Under a wet tray runs a drip gutter with a sliding block on two guide rods inside it. This piece closes the gutter's low end, lets the drain out and holds that end of gutter and rods up from the base floor. 80 a year.

Datum: base floor, on the gutter's centreline, below the piece's inner face.
- Gutter: stainless, 80 mm wide inside, 1.2 mm sheet. Its floor meets the piece 48.8 mm up, with a 2° fall towards it, and its sides are 43 mm high. The joint must be watertight.
- Drain pipe: 12 mm outside, 10 mm bore, falling 2° away from the piece, in line with the gutter. No liquid may stay behind.
- Guide rods: 10 mm, M5 threads in their ends, at ±20 mm and 91.8 mm up.
- Base floor: holes for M4 at ±30 mm, 12 mm inward.
- Tray: its underside is 133.6 mm up. Splashes must not get out above the gutter.

Normal load: about 30 N, up or down.

One folded plate can be end wall, rod carrier and foot at once. I cut and bend it from 1.5 mm stainless 304, which welds to the gutter and stands up to the drips.

The upright is 86 mm wide. The gutter measures 82.4 mm outside, so 1.8 mm is left on either side for a weld all round. It rises to 130.8 mm, 2.8 mm under the tray, and so closes the space above the gutter as well.

The pipe's hole is 12.2 mm, centred 53.8 mm up. That puts the bottom of the 10 mm bore at 48.8 mm, level with the gutter's floor, and nothing is held back by a step. The hole is square to the sheet; at its 2° fall the pipe needs 12.06 mm of it.

The foot turns inward under the gutter, where there is free room, and has two 4 mm holes for pressed-in studs. Two 5.5 mm holes take the guide rods' screws. For 30 N the sheet is ample; its thickness serves welding and studs.

The part in build123d (millimetres):

```python
"""Gutter outlet. The pipe's bore is level with the gutter's floor, so that nothing stays behind."""

from build123d import *

FOOT_H = 20
SHEET = 1.2
FLOOR = FOOT_H + SHEET
GUIDE_X = 20
GUIDE_Z = 113
GUTTER_Z = 70
END_T, END_W, END_TOP, END_FOOT, GUTTER_STUD = 1.5, 86, 152, 20, (30, 12)
PIPE_D = 12
PIPE_WALL = 1
PIPE_BORE = PIPE_D - 2 * PIPE_WALL
CLEAR = {2: 2.4, 3: 3.4, 4: 4.5, 5: 5.5, 6: 6.6, 8: 9}
X, Y, Z = Vector(1, 0, 0), Vector(0, 1, 0), Vector(0, 0, 1)
SIDES = (-1, 1)
STANDING = (Align.CENTER, Align.CENTER, Align.MIN)


def aim(point, way, across=None):
    """A place at the point, with its z along the way."""
    return Plane(point, x_dir=across, z_dir=way).location


def boss(points, way, d, length, mode=Mode.ADD):
    with Locations(*[aim(p, way) for p in points]):
        Cylinder(d / 2, length, align=STANDING, mode=mode)


def bore(points, way, d, depth):
    boss(points, way, d, depth, Mode.SUBTRACT)


def about(middle, size):
    return middle - size / 2, middle + size / 2


def fold(axis, corners, t, span, r=None):
    """A folded strip along the axis. The corners lie on one face, the metal to their left; r is the inside radius."""
    r, points = r or t, [Vector(*c) for c in corners]
    ways = [(b - a).normalized() for a, b in zip(points, points[1:])]
    lefts = [Z.cross(w) for w in ways]
    others = [p + (m + n) * (t / (1 + m.dot(n))) for p, m, n in zip(points, lefts[:1] + lefts, lefts + lefts[-1:])]
    with BuildSketch() as section:
        Polygon(*points, *others[::-1], align=None)
        for k in range(1, len(points) - 1):
            outer, inner = (points[k], others[k]) if ways[k - 1].cross(ways[k]).Z > 0 else (others[k], points[k])
            fillet(section.vertices().sort_by_distance(inner)[0], r)
            fillet(section.vertices().sort_by_distance(outer)[0], r + t)
    plane, way = {"X": (Plane.YZ, X), "Y": (Plane.XZ, Y), "Z": (Plane.XY, Z)}[axis]
    extrude(Pos(way * span[0]) * (plane * section.sketch), span[1] - span[0], dir=way)


def gutter_end():
    """Closes a gutter up to the tray, welded all round, and carries it and the two guide rods; the origin is on the floor, under its inner face."""
    fold("X", [(-END_FOOT, 0), (END_T, 0), (END_T, END_TOP - FLOOR)], END_T, about(0, END_W))
    bore([(s * GUIDE_X, 0, GUIDE_Z - FLOOR) for s in SIDES], Y, CLEAR[5], END_T)
    bore([(s * GUTTER_STUD[0], -GUTTER_STUD[1], 0) for s in SIDES], Z, 4, END_T)


with BuildPart() as end:
    gutter_end()
    bore([(0, 0, GUTTER_Z + PIPE_BORE / 2 - FLOOR)], Y, PIPE_D + 0.2, END_T)

result = end.part
```
